Design the lower of two plates that hold a pair of folding propeller blades on a motor.

- Origin: rotor axis on the motor's top face; z up.
- Motor face: four M5 threads, 17 mm from the axis, at 0°, 90°, 180° and 270°. A shaft head 19.94 mm across stands 3 mm above the face and centres the plate.
- Blades: each pivots about a vertical M8 screw at x = ±42. The screw comes down through the upper plate and a sleeve 11.8 mm across and 20 mm long, which stands on this plate. The blade's eye has a radius of 16 mm.
- Each blade weighs about 0.24 kg, centred some 257 mm from the axis; top speed under load is 2,770 rpm. The two plates share the pull.
- Lift 320 N for both blades, centred some 0.4 m from the axis; torque 16 N m.
- Outdoors, wet with chemicals.
- 4,000 a year.

Blade pull is 0.24 kg × 0.257 m × (290 rad/s)² = 5.2 kN, of which this plate takes half. Lift bends the blades upward and adds at most 160 N × 0.4 m / 20 mm = 3.2 kN. The weakest section runs across the middle, through the centre hole and two screw holes. There 19 mm of width is left, so 5,800 / (19 × 8) = 38 MPa.

The 8 mm thickness is set more by the thread: the M8 pivot screws are tapped straight into the plate and get one diameter of engagement. 

The outline follows the parts it carries, with 16 mm radii under the blade eyes, 25 mm round the hub, and straight flanks between. It is laser-cut from 6061-T6 plate. The 20 mm centre bore, the four 5.5 mm holes and both threads are then cut in one set-up, because an error between bore and pivots would unbalance the rotor. Tumbling rounds the edges before anodising.

CAD program (FreeCAD, mm):

```python
"""Lower clamp."""

import math
import FreeCAD as App
import Part
from FreeCAD import Vector

PIVOT_R = 42
HUB_SCREW_R = 17
PLATE_T = 8
PLATE_END_R = 16
PLATE_MID_R = (25, 21)
SHAFT_HEAD = (20, 3)
CLEAR = {2.5: 2.9, 3: 3.4, 4: 4.5, 5: 5.5, 6: 6.6, 8: 9}


def sin(degrees):
    return math.sin(math.radians(degrees))


def cos(degrees):
    return math.cos(math.radians(degrees))


def polar(radius, degrees):
    return radius * cos(degrees), radius * sin(degrees)


def drills(holes):
    """What drills and taps take out: threads at their major diameter."""
    return [Part.makeCylinder(d / 2, PLATE_T + 2, Vector(x, y, -1)) for (x, y), d in holes]


HUB_SCREWS_AT = [polar(HUB_SCREW_R, 90 * k) for k in range(4)]
PIVOTS = [(PIVOT_R, 0), (-PIVOT_R, 0)]
LOWER_PLATE_HOLES = [*[(at, CLEAR[5]) for at in HUB_SCREWS_AT], *[(at, 8) for at in PIVOTS]]


def clamp_outline(middle):
    """Round ends about the pivots, and straight flanks to a round middle."""
    lean = math.degrees(math.asin((middle - PLATE_END_R) / PIVOT_R))
    (x0, y0), (x1, y1) = polar(middle, 90 - lean), polar(PLATE_END_R, 90 - lean)
    x1 += PIVOT_R
    end = PIVOT_R + PLATE_END_R
    outline = [
        Part.Arc(Vector(x1, -y1, 0), Vector(end, 0, 0), Vector(x1, y1, 0)),
        Part.LineSegment(Vector(x1, y1, 0), Vector(x0, y0, 0)),
        Part.Arc(Vector(x0, y0, 0), Vector(0, middle, 0), Vector(-x0, y0, 0)),
        Part.LineSegment(Vector(-x0, y0, 0), Vector(-x1, y1, 0)),
        Part.Arc(Vector(-x1, y1, 0), Vector(-end, 0, 0), Vector(-x1, -y1, 0)),
        Part.LineSegment(Vector(-x1, -y1, 0), Vector(-x0, -y0, 0)),
        Part.Arc(Vector(-x0, -y0, 0), Vector(0, -middle, 0), Vector(x0, -y0, 0)),
        Part.LineSegment(Vector(x0, -y0, 0), Vector(x1, -y1, 0)),
    ]
    return Part.Face(Part.Wire([edge.toShape() for edge in outline]))


part = clamp_outline(PLATE_MID_R[0]).extrude(Vector(0, 0, PLATE_T))
part = part.cut(Part.makeCylinder(SHAFT_HEAD[0] / 2, PLATE_T + 2, Vector(0, 0, -1)))
part = part.cut(drills(LOWER_PLATE_HOLES))

result = part
Part.show(result)
```
